A toy car's body hangs on slim swinging legs, each made as two halves that meet on a plane along its length. This is the half facing the car's middle. It should look like a heavy damper.

Datum: hip pin's axis on the meeting plane; y down the leg, z away from the plane.

Requirements:
- Steel pins of 3 mm at y 0 and y 98, on which the leg turns freely through 80 degrees.
- Flat cheeks beside both pins at z 6.3.
- Solid chassis 11 mm from the hip pin.
- The other half offers sockets 2.4 mm wide and 2.4 deep at y 13 and 88, and a 1.8 mm screw hole, 5.1 deep, at y 51.
- A mock hose stands on it at z 8.9, on 2.3 mm pegs, 2.2 long, at y 34 and 68.
- Worst load on the whole leg: 27 N across its lower end, in the plane of swing, with a pull of 60 N along it. On the rear legs a gear sector, pegged to the other half alone, holds the leg at the hip against it.
- 200,000 a year.

With 200,000 a year and a sculpted outside, this is an injection moulding in ABS, open at the meeting plane so that it leaves the mould without slides.

The ends are 6 mm thick, which leaves 0.3 mm to the cheeks. Their bores are 3.2 mm at the outer face and open slightly toward the plane with the draft. Two pegs of 2.3 mm drop into the other half's sockets and keep the bores in line. One 2.3 mm screw at the waist closes the leg; its head is sunk onto a 1.4 mm floor.

The swing plane lies along the joint, so both halves bend side by side. Below the hip the leg is a tube of 10.8 mm outside and 7.6 mm inside: 27 × 90 / 93 mm³ = 26 MPa, and the pull adds 60 / 46 mm² = 1.3 MPa, which ABS bears. But this half turns freely on its pins. With pegs and screw alone, its share would reach it only through the peg at y 13: 13.5 × 98 / 13 = 102 N on 4.2 mm² is 25 MPa in shear, about all that ABS stands. Between the hip and that peg the other half would even bear the whole load alone: 27 × 90 / 47 mm³ = 52 MPa at y 8, more than ABS stands. The halves are therefore also cemented round the rim of the hip's eye and on along both edges of the neck, down to y 20. The rim, 1.6 mm wide at a mean radius of 6.7 mm, by itself passes on this half's 13.5 × 98 = 1,320 N mm at about 3 MPa, so that both halves share the load where the tube begins and the 26 MPa holds. The cement is ABS dissolved in butanone, thick enough not to creep along the joint into the bore. The screw is too far away to press the eye shut, so a clamp does that until the cement has set. Front and rear legs are alike until the sectors go on, so all are cemented. They can't be opened again, but nothing inside needs it. The hollow keeps most walls at 1.6 mm, but the posts behind the pegs are about 4.5 mm thick and the lower eye is 4.2 mm round its bore, so the surface may sink slightly there. Collars, ribs and the raised hose seats with mock bolts make the damper's look.

The part in CadQuery (millimetres):

```python
"""Leg back. Here y points up from the hip pin's axis, so the leg lies at negative y; z points away from the meeting plane.
The rim of the hip's eye and the neck's edges, down to y -20, are cemented to the other half."""

import math
import cadquery as cq

WALL, DRAFT, PIN_DRAFT = 1.6, 1.0, 0.6
SMALL_CLEAR = 2.6
SMALL_WELL = 4.8
PEG, PEG_HOLE = 2.3, 2.4
PIN_BORE = 3.2
LEAD_IN = 0.4
LEG = 98
LEG_ROOT_R, LEG_HALF, LEG_WAIST, HOSE_SPAN = 7.5, 6, 51, 34
LEG_SEAT = 1.4  # under the screw's head


def polar(r, degrees):
    return r * math.cos(math.radians(degrees)), r * math.sin(math.radians(degrees))


def lean(height, taper=DRAFT):
    """How far a drafted wall leans over that height."""
    return height * math.tan(math.radians(taper))


LEG_SKIN = [(5.4, 3), (5.4, 16.5), (6.2, 17), (6.2, 19), (5.6, 19.5), (5.6, 20.5), (7.5, 23), (8, 25), (8, 39), (6.9, 42), (5, 44), (5, 46.8), (6.2, 47.3),
            (6.2, 54.7), (5, 55.2), (5, 57.5), (6.9, 59.5), (8, 62), (8, 77), (7.3, 80), (6.1, 82), (6.7, 82.6), (6.7, 84.2), (5.7, 84.8), (5.5, LEG - 1)]
LEG_ROOM = [(3.8, 8), (3.8, 21), (6.4, 25), (6.4, 39), (2.2, 43), (2.2, 59), (6.4, 62), (6.4, 77), (4, 82), (4, LEG - 4)]
HOSE_SEATS, HOSE_SEAT_Z = [(0, -LEG_WAIST + s * HOSE_SPAN / 2) for s in (-1, 1)], 8.9
LEG_DOWELS = [(0, -13), (0, -88)]
LEG_PADS = [(25.5, 32), (70, 76.5)]


def spindle(profile):
    """A profile of (radius, distance down the leg) turned about the leg's axis."""
    points = [(0, -profile[0][1]), *((r, -y) for r, y in profile), (0, -profile[-1][1])]
    return cq.Workplane("XY").polyline(points).close().revolve(360, (0, 0, 0), (0, 1, 0))


part = spindle(LEG_SKIN).cut(
    cq.Workplane("XY", origin=(0, -LEG / 2, -9)).box(18, LEG + 18, 9, centered=(True, True, False))
)

# the eyes of the hip and the foot
for y, r in ((0, LEG_ROOT_R), (-LEG, 5.8)):
    part = part.union(
        cq.Workplane("XY", origin=(0, y, 0)).circle(r).extrude(LEG_HALF, taper=DRAFT).faces(">Z").edges().fillet(0.8)
    )

part = part.union(
    cq.Workplane("XY")
    .pushPoints([(s * 7.6, -a - 5.5) for s in (-1, 1) for a in (26.5, 64)])
    .slot2D(11 + 2.2, 2.2, 90)
    .extrude(1.7, taper=DRAFT)
    .faces(">Z").edges().fillet(0.8)
)

# raised pads and hose seats
part = part.union(
    cq.Workplane("XY", origin=(0, 0, 5))
    .pushPoints([(0, -(a + b) / 2) for a, b in LEG_PADS])
    .placeSketch(cq.Sketch().rect(5.4, 6.5).vertices().fillet(1))
    .extrude(8.4 - 5, taper=DRAFT)
    .faces(">Z").edges().fillet(0.4)
)
part = part.union(
    cq.Workplane("XY", origin=(0, 0, 5))
    .pushPoints(HOSE_SEATS)
    .circle(7.6 / 2)
    .extrude(HOSE_SEAT_Z - 5, taper=DRAFT)
    .faces(">Z").edges().fillet(0.6)
)
part = part.cut(
    cq.Workplane("XY", origin=(0, 0, 8))
    .pushPoints([(0, -y) for y in (LEG_PADS[0][0] + 2.5, LEG_PADS[1][1] - 2.5)])
    .rect(3, 2.6)
    .extrude(0.4)
    .edges("|Z").fillet(0.6)
)
part = part.union(
    cq.Workplane("XY", origin=(0, 0, HOSE_SEAT_Z))
    .pushPoints([(x + dx, y + dy) for x, y in HOSE_SEATS for dx, dy in (polar(2.5, way) for way in range(45, 360, 90))])
    .circle(1.1 / 2)
    .extrude(0.3)
)  # mock bolts
part = part.union(
    cq.Workplane("XY")
    .pushPoints([(s * 5.2, -12.5) for s in (-1, 1)])
    .slot2D(5 + 2, 2, 90)
    .extrude(1.5, taper=DRAFT)
    .faces(">Z").edges().fillet(0.7)
)  # ribs of the neck

# the room, less its bosses
bosses = (
    cq.Workplane("XY", origin=(0, -LEG_WAIST, 0)).rect(9, 7.6).extrude(8, taper=DRAFT)
    .union(cq.Workplane("XY").rect(4.8, 18).extrude(8, taper=DRAFT))
    .union(cq.Workplane("XY").circle(6.6 / 2).extrude(8, taper=DRAFT))
    .union(cq.Workplane("XY").pushPoints(LEG_DOWELS).circle(4.7 / 2).extrude(8, taper=DRAFT))
    .mirror("XY")
    .translate((0, 0, 8))
)
room = (
    spindle(LEG_ROOM)
    .union(cq.Workplane("XY").circle(LEG_ROOT_R - WALL).extrude(LEG_HALF - WALL, taper=DRAFT))
    .cut(bosses)
)
part = part.cut(room)

# long bores that open with the draft toward the meeting plane, with a lead-in at the outside
r = PIN_BORE / 2
bearing = (
    cq.Workplane("XZ")
    .polyline([(0, 0), (r + lean(LEG_HALF, PIN_DRAFT), 0), (r, LEG_HALF - LEAD_IN), (r + LEAD_IN, LEG_HALF), (0, LEG_HALF)])
    .close()
    .revolve(360, (0, 0, 0), (0, 1, 0))
)
part = part.cut(bearing).cut(bearing.translate((0, -LEG, 0)))
part = part.cut(cq.Workplane("XY").pushPoints(HOSE_SEATS).circle(PEG_HOLE / 2).extrude(9))

# the screw's well and hole
well = (
    cq.Workplane("XY", origin=(0, -LEG_WAIST, 0))
    .circle(SMALL_WELL / 2)
    .extrude(7 - LEG_SEAT, taper=DRAFT)
    .mirror("XY")
    .translate((0, 0, 7))
)
part = part.cut(well)
part = part.cut(cq.Workplane("XY", origin=(0, -LEG_WAIST, 0)).circle(SMALL_CLEAR / 2).extrude(2))

# pegs
part = part.union(
    cq.Workplane("XY").pushPoints(LEG_DOWELS).circle(PEG / 2).extrude(-2).faces("<Z").edges().fillet(0.4)
)

result = part
```
